Design the front panel of a plush cat's cover: the face people look at. In mm, with x from the middle, y = 0 at the neck, the face toward −y and z from the table:

It lies on a shaped foam pad. The finished head may be 135 wide and 105 high. The nape's two panels begin at y = −40, and the ears, centred at y = −39, are sewn in at the same line. Eyes sit at (±23, −74.5, 53.5), turned 11° outward and 5° up, on rings 20.4 across; the nose sits at (0, −83, 40.5), tilted 6° up. Each has a 5 mm barbed stem through the cloth, with a 13 mm felt disc and a washer behind.

A toy test pulls each of them with 90 N. Touch is sensed through the panel, so it must stay thin. We need 30,000 a year, for indoor use and regular cleaning.

One piece of faux fur covers the whole face, so no seam crosses it; the only long seam lies at y = −40, where the ears hide part of it. A panel that ended on that line would leave nothing to sew, so it runs 6 mm past it all along this edge, to y = −34. The program shows it as it leaves the form. In sewing, the 6 mm are turned in and forward, as far as y = −46, where the touch patches begin, and the finished panel ends at y = −40 against the nape's. The nape's panels and the ears need the same 6 mm past their own seam lines, which is asked of their designer.

The panel is stretched over a heated form of the head and set there, since cloth that is only stretched springs back. The form gives it the muzzle, the fuller cheeks and a shallow dart below the nose, and flats where eyes and nose sit, so that the rings lie close all round. Taut cloth would bridge the dart and the eyes' flats, which lie up to 4 mm below the curve of the face, so a counter-form presses it into them until it has cooled. From crown to chin the panel measures about 162 mm over its curve, with 6 mm to sew at either end, and 102 straight, nearly 60% more. The backing must therefore be a polyester knit that stretches both ways, and a trial on the form must show that it takes this without folds or thin pile. Backing and laid pile together make 1.5 mm, thin enough for the touch patches behind.

The stem holes are pierced on the form, after stretching and setting, so they stay in place. They are 5 mm, the stem's own size: a larger hole would give the cloth less to hold. The felt disc spreads the 90 N over a 41 mm edge, about 2.2 N for each millimetre. Whether the backing stands that must be shown by a pull test.

CAD program (FreeCAD, mm):

```python
"""Face fur."""

from math import cos, exp, hypot, pi, sin, tanh

import FreeCAD as App
import Part
from FreeCAD import Vector

X, Y, Z = Vector(1, 0, 0), Vector(0, 1, 0), Vector(0, 0, 1)

FUR = 1.5  # backing and laid pile as one smooth layer
HEAD = dict(centre=(-44, 45), width=127, front=36, back=53, top=101, bottom=0, round=(2.05, 3.1), plan=(2.5, 2.3), dip=6.6)
FACE_SEAM = -40
SEAM_ALLOWANCE = 6  # cloth past the seam line, turned in when the panel is sewn
EYE_AT, EYE_SPLAY, EYE_LIFT = Vector(23, -74.5, 53.5), 11, 5
NOSE_AT, NOSE_LIFT = Vector(0, -83, 40.5), 6
EAR_AT, EAR_LEAN, EAR_TURN = Vector(40.5, -39, 83), 35, 12
EYE = App.Placement(EYE_AT, App.Rotation(Z, EYE_SPLAY) * App.Rotation(X, 90 - EYE_LIFT))
NOSE = App.Placement(NOSE_AT, App.Rotation(X, 90 - NOSE_LIFT))
EAR_SEAT = App.Placement(EAR_AT, App.Rotation(Y, EAR_LEAN) * App.Rotation(Z, EAR_TURN))
HEAD_SEATS = [
    (EYE, 10, 10, 13, 1),
    (NOSE, 5, 5, 10, 2.5),
    (EAR_SEAT * App.Placement(Vector(0, 5, 0), App.Rotation()), 20, 10, 18, 1),
]
MUZZLE, WHISKER_PAD = ((0, -80, 39), (19, 30, 17), 2.6), ((15, -80, 28), (15, 30, 14), 1.4)
LIP_DART, CHEEK, TEMPLE = ((0, -76, 21), (3, 30, 14), -0.9), ((54, -60, 41), (22, 22, 25), 3.2), ((38, -62, 76), (26, 18, 20), -2)
CROWN = ((0, -44, 101), (15, 28, 20), 1.4)
HEAD_SWELLS = [MUZZLE, WHISKER_PAD, LIP_DART, CHEEK, TEMPLE, CROWN]
STEM_D = 5


def dot(a, b):
    return sum(p * q for p, q in zip(a, b))


def steps(rings):
    """Angles from pole to pole."""
    return [pi * (i + 0.5) / rings for i in range(rings)]


def turns(points):
    """Angles once round, starting low on the right side."""
    return [2 * pi * (j / points - 0.375) for j in range(points)]


def sculpted(sizes, seats, swells):
    """A loaf, the same left and right, with its swells and flat lands: gives the reach from its centre in a direction."""
    centre = (0, *sizes["centre"])
    lands = []
    for at, *rest in seats:
        frame = [at.Base - Vector(*centre)] + [at.Rotation.multVec(axis) for axis in (X, Y, Z)]
        lands.append(([tuple(v) for v in frame], *rest))

    def reach(way):
        d = (abs(way[0]), *way[1:])
        n, m = sizes["round"][d[2] < 0], sizes["plan"][d[1] > 0]
        long, high = sizes["back" if d[1] > 0 else "front"], sizes["bottom" if d[2] < 0 else "top"] - centre[2]
        r = (((2 * d[0] / sizes["width"]) ** m + abs(d[1] / long) ** m) ** (n / m) + abs(d[2] / high) ** n) ** (-1 / n)
        x, y, z = (c + r * k for c, k in zip(centre, d))
        r += sum(h * exp(-sum(((a - b) / w) ** 2 for a, b, w in zip((side * x, y, z), at, size))) for at, size, h in swells for side in ((1, -1) if at[0] else (1,)))
        for (at, across, up, out), length, width, blend, pull in lands:
            if dot(d, out) > 0.3:
                flat = dot(at, out) / dot(d, out)
                off = [flat * k - o for k, o in zip(d, at)]
                t = min(max(hypot(max(abs(dot(off, across)) - length + width, 0), dot(off, up)) - width, 0) / blend, 1)
                r += (flat - r if flat < r else pull * tanh((flat - r) / pull)) * (1 - t * t * (3 - 2 * t))
        return r

    return reach


HEAD_REACH = sculpted(HEAD, HEAD_SEATS, HEAD_SWELLS)


def loaf(sizes, reach, rings, points):
    """Rings of points from nose to tail."""
    dip = App.Rotation(X, sizes["dip"])
    ways = [[dip.multVec(Vector(sin(u) * cos(v), -cos(u), sin(u) * sin(v))) for v in turns(points)] for u in steps(rings)]
    return [[Vector(0, *sizes["centre"]) + way * reach(tuple(way)) for way in row] for row in ways]


def ring(spots):
    curve = Part.BSplineCurve()
    curve.interpolate(Points=spots, PeriodicFlag=True, Parameters=[float(i) for i in range(len(spots) + 1)])
    return Part.Wire([curve.toShape()])


def lofted(grid, inset):
    """The solid through rings of points, moved inward square to its skin by inset."""
    count, wires = len(grid[0]), []
    over = count // 2  # past a pole lies the far side of the same ring
    padded = [grid[0][over:] + grid[0][:over], *grid, grid[-1][over:] + grid[-1][:over]]
    for before, here, after in zip(padded, grid, padded[2:]):
        spots = [p - (b - a).cross(here[(j + 1) % count] - here[j - 1]).normalize() * inset for j, (a, p, b) in enumerate(zip(before, here, after))]
        if here is grid[0] or here is grid[-1]:  # the end rings lie flat
            normal = (spots[0] - spots[count // 2]).cross(spots[count // 4] - spots[-count // 4]).normalize()
            middle = sum(spots, Vector()) / count
            spots = [p - normal * (p - middle).dot(normal) for p in spots]
        wires.append(ring(spots))
    return Part.makeLoft(wires, True, False, False, 8)


def head(inset=0):
    return lofted(loaf(HEAD, HEAD_REACH, 44, 96), inset)


def other_side(at):
    """The same place on the cat's right, for a piece that is symmetric in itself."""
    x, y, z, w = at.Rotation.Q
    return App.Placement(Vector(-at.Base.x, at.Base.y, at.Base.z), App.Rotation(x, -y, -z, w))


EYES = [EYE, other_side(EYE)]
STEMS = [*EYES, NOSE]

fur = head().cut(head(FUR))
face = Part.makeBox(400, FACE_SEAM + SEAM_ALLOWANCE + 200, 400, Vector(-200, -200, -200))
fur = fur.common(face)
stem = Part.makeCylinder(STEM_D / 2, 4 * FUR, Vector(0, 0, -2 * FUR))
for at in STEMS:
    fur = fur.cut(stem.transformed(at.toMatrix()))

result = fur
Part.show(result)
```
